- 950,000 a year are needed: 19 in each of 50,000 board-mounted transformers.
- Job: joins a winding's end to the circuit board and helps hold the transformer down.
- Datum: floor of a blind hole in a glass-filled plastic boss; distances run along the pin.
- Hole: 0.79 to 0.85 mm diameter, 4.2 mm deep, mouth countersunk to 1.1 mm. The pin is pushed in to the floor and must stay by its own grip.
- Copper wire is wrapped and soldered on it between 5.4 and 7.2 mm.
- Board: from 8.1 to 9.7 mm, hole 1.3 mm. The pin must show at least 1.5 mm beyond and end before 15 mm.
- Load: 5 N pull along the pin in transport shock; 1.5 A.
- Surroundings: -25 to 100 °C, with brief soldering heat.

Drawn phosphor bronze wire conducts, takes solder once tinned and is stiff enough to press in. At nearly a million a year it is cut to length, pointed at both ends in one blow and knurled, with no machining.

The wire stays at its stock 0.8 mm. That gives 1.5 / 0.50 = 3.0 A/mm² and 0.25 mm of room a side in the board hole.

At 13 mm long, the pin stands 3.3 mm below the board.

The root is knurled to 0.89 mm, so it is 0.04 mm tight in the largest hole and 0.10 mm in the smallest, before tin. The knurl is 3 mm long and starts 0.6 mm from the end. It therefore lies wholly inside the boss, clear of the countersink, and the plain end leads it in straight. Both ends have a 0.15 mm chamfer, one for the boss and one for the board. The 5 N pull is still to be tested.

The model, in FreeCAD:

```python
"""Pin, with its board end at z = 0; its root meets the floor of the boss's hole at z = 13."""

import FreeCAD as App
import Part
from FreeCAD import Vector

PIN_D, PIN_L, PIN_POINT = 0.8, 13, 0.15
KNURL_D, KNURL_L, PILOT_L = 0.89, 3, 0.6  # the root over its knurl's crests, and the plain end that leads it in

pin = Part.makeCylinder(PIN_D / 2, PIN_L)
pin = pin.makeChamfer(PIN_POINT, [e for e in pin.Edges if isinstance(e.Curve, Part.Circle)])
knurl = Part.makeCylinder(KNURL_D / 2, KNURL_L, Vector(0, 0, PIN_L - PILOT_L - KNURL_L))

result = pin.fuse(knurl).removeSplitter()
Part.show(result)
```
